- Thumb button that releases the sprung cover of a drinking bottle, and catches it again by itself.
- Origin: centre of a fixed 2 mm cross pin; the button slides along y, thumb at −y; mm.
- Guide: bore 22.6 across at its front, y −3, narrowing to 22.3 at y 11; only its lower half exists.
- Tail tunnel: y 9.1 to 16.1, 12.5 wide, z 3.1 to 7.8, narrowing 0.6° a side.
- Cover's tab: y 5.5 to 8.1, 8.6 wide, with a window 5 wide. Its sill rises to z 6 and pulls with 3 N; the tab comes down with a 65° ramp.
- The bottle's collar, 33.5 in radius at its top, z 3, and widening to 34.3 at z −11, has its axis at y 37.5.
- Return spring: 5.5 outside, 4.5 inside, 10 free, 1.1 N/mm, seated at y 3.2, z −5.2.
- Thumb: 15 N at most in use, 60 N in abuse.
- Wet, up to 45 °C. Yearly need: 200,000.

It slides on plastic and steel, wet and unlubricated, so acetal suits it, injection moulded as a cored cup with a tail.

The cup is 22 mm across with 1.4 mm walls and a dished face for the thumb. It stands 2.9 mm proud of the guide and 0.4 mm when pressed. The slots are 4.5 mm long on the 2 mm pin, which sets the stroke to 2.5 mm and stops the button both ways. The rim is cut back where it would meet the collar.

The tail runs through the tunnel with about 0.2 mm of clearance. An opening in it takes the tab and leaves a nose that reaches 1.2 mm into the window, so a full press clears it by 1.3 mm. The nose's 65° ramp matches the tab's, and closing pushes the button back.

A hollow peg locates the spring. Fitted at 7 mm, it gives 3.3 N at rest and 6 N at the end, well under 15 N.

The part in CadQuery (millimetres):

```python
"""Button. Drawn in its place on the lid, then moved to its own origin on the pin."""

from math import radians, tan
import cadquery as cq

PLAY = 0.25  # between moulded faces that move
DRAFT = 0.6
COLLAR_H = 29.5
COLLAR_R = 35.25
COLLAR_TOP_R = 33.5
BOSS_R = 13.6
BUTTON_R, BUTTON_Y, BUTTON_Z, DISH_R, DISH_H = 11, -43.4, -3, 8.5, 0.6
BUTTON_WALL, BUTTON_FACE_T, CUP_L, STROKE = 1.5, 2.1, 8, 2.5
PIVOT_Y, BUTTON_PIN_D = -37.5, 2
TAIL_W, TAIL_TOP, TAIL_END, TAIL_ROUND, RAIL_W = 12.2, 4.6, -22.5, 2.4, 1.5
TAB_Y = -32
TAB_T = 2.6
WINDOW_W = 5
WINDOW_ROUND = 0.7
SILL_Z, OVERLAP, RAMP, LAND = 2.4, 1.2, 65, 0.3
CATCH_GAP = 0.6  # while a safety latch holds the cover down, the tab's sill lies so far under the nose, and a pressed button comes back
COIL_DROP = 5.2
COIL_PEG_D = 4.2
COIL_PEG_L = 1.8
SLOPE = tan(radians(DRAFT))
CATCH_Z = SILL_Z + CATCH_GAP
NOSE_Y = TAB_Y + TAB_T - OVERLAP
COIL_Y = BUTTON_Y + BUTTON_FACE_T


def across(y, z=0):
    """A workplane square to the button's axis, facing the back; its x runs up and its y to the side."""
    return cq.Workplane("ZX", origin=(0, y, z))


def near(x, y):
    """Selects the sketch vertex nearest to a point."""
    return cq.selectors.NearestToPointSelector((x, y, 0))


def tail_prism(grow, front, back):
    """The outline of the button's tail, grown all round, from front to back; it narrows to the back."""
    grow += (TAB_Y - front) * SLOPE
    outline = (
        cq.Sketch()
        .rect(TAIL_TOP - PLAY + 2 * grow, TAIL_W + 2 * grow)
        .vertices(">X")
        .fillet(TAIL_ROUND + grow)
        .reset()
    )
    return across(front, (PLAY + TAIL_TOP) / 2).placeSketch(outline).extrude(back - front, taper=DRAFT)


def tail_opening():
    """The opening in the button's tail that the tab stands in; it leaves a ramped nose."""
    front, bar, half = TAB_Y - STROKE - 0.5, TAB_Y + TAB_T + 0.5, TAIL_W / 2 - RAIL_W
    top = NOSE_Y + (TAIL_TOP - CATCH_Z - LAND) / tan(radians(RAMP))
    opening = cq.Workplane("XY", origin=(0, front, CATCH_Z - 0.3)).box(
        2 * half, bar - front, 3 * BUTTON_R, centered=(True, False, False)
    )
    nose = (
        cq.Sketch()
        .polygon([(bar, 0), (bar, TAIL_TOP), (top, TAIL_TOP), (NOSE_Y, CATCH_Z + LAND), (NOSE_Y, 0), (bar, 0)])
        .vertices(near(top, TAIL_TOP))
        .fillet(0.8)
        .reset()
    )
    return opening.cut(cq.Workplane("YZ").placeSketch(nose).extrude(WINDOW_W / 2 - WINDOW_ROUND, both=True))


def collar_room():
    """What the collar takes from the button's rim when it is pressed."""
    return cq.Workplane(
        obj=cq.Solid.makeCone(
            COLLAR_R, 2 * COLLAR_TOP_R - COLLAR_R, 2 * COLLAR_H, pnt=cq.Vector(0, -STROKE - PLAY, -COLLAR_H)
        )
    )


tail, opening, lean = tail_prism(0, COIL_Y, TAIL_END), tail_opening(), (NOSE_Y - COIL_Y) * SLOPE

# the channel under the tail widens to the back
channel_w, channel_l = TAIL_W - 2 * (RAIL_W + lean), TAIL_END - COIL_Y
spread = 2 * channel_l * SLOPE
channel = (
    across(COIL_Y, CATCH_Z - lean - TAIL_TOP)
    .rect(2 * TAIL_TOP, channel_w)
    .workplane(offset=channel_l)
    .rect(2 * TAIL_TOP + spread, channel_w + spread)
    .loft(ruled=True)
)
slide = tail.cut(channel).cut(opening)

inner = BUTTON_R - BUTTON_WALL
section = (
    cq.Sketch()
    .polygon([
        (0, BUTTON_Y + DISH_H),
        (DISH_R - 1.8, BUTTON_Y + DISH_H),
        (DISH_R, BUTTON_Y),
        (BUTTON_R - CUP_L * SLOPE, BUTTON_Y),
        (BUTTON_R, COIL_Y + CUP_L),
        (inner + CUP_L * SLOPE, COIL_Y + CUP_L),
        (inner, COIL_Y),
        (0, COIL_Y),
        (0, BUTTON_Y + DISH_H),
    ])
    .vertices(near(DISH_R - 1.8, BUTTON_Y + DISH_H) + near(DISH_R, BUTTON_Y))
    .fillet(4)
    .reset()
    .vertices(near(BUTTON_R, BUTTON_Y))
    .fillet(1.3)
    .reset()
)
button = (
    cq.Workplane("XY", origin=(0, 0, BUTTON_Z))
    .placeSketch(section)
    .revolve(360, (0, 0, 0), (0, 1, 0))
    .cut(collar_room())
    .union(slide)
)

# spring peg
peg = (
    across(COIL_Y, BUTTON_Z - COIL_DROP)
    .circle(COIL_PEG_D / 2)
    .circle(COIL_PEG_D / 2 - 0.9)
    .extrude(COIL_PEG_L)
)

# slots for the pin
slots = (
    cq.Workplane("YZ")
    .center(PIVOT_Y - STROKE / 2, BUTTON_Z)
    .slot2D(BUTTON_PIN_D + STROKE, BUTTON_PIN_D + PLAY)
    .extrude(BOSS_R, both=True)
)
button = button.union(peg).cut(slots)

result = button.translate((0, -PIVOT_Y, -BUTTON_Z))
```
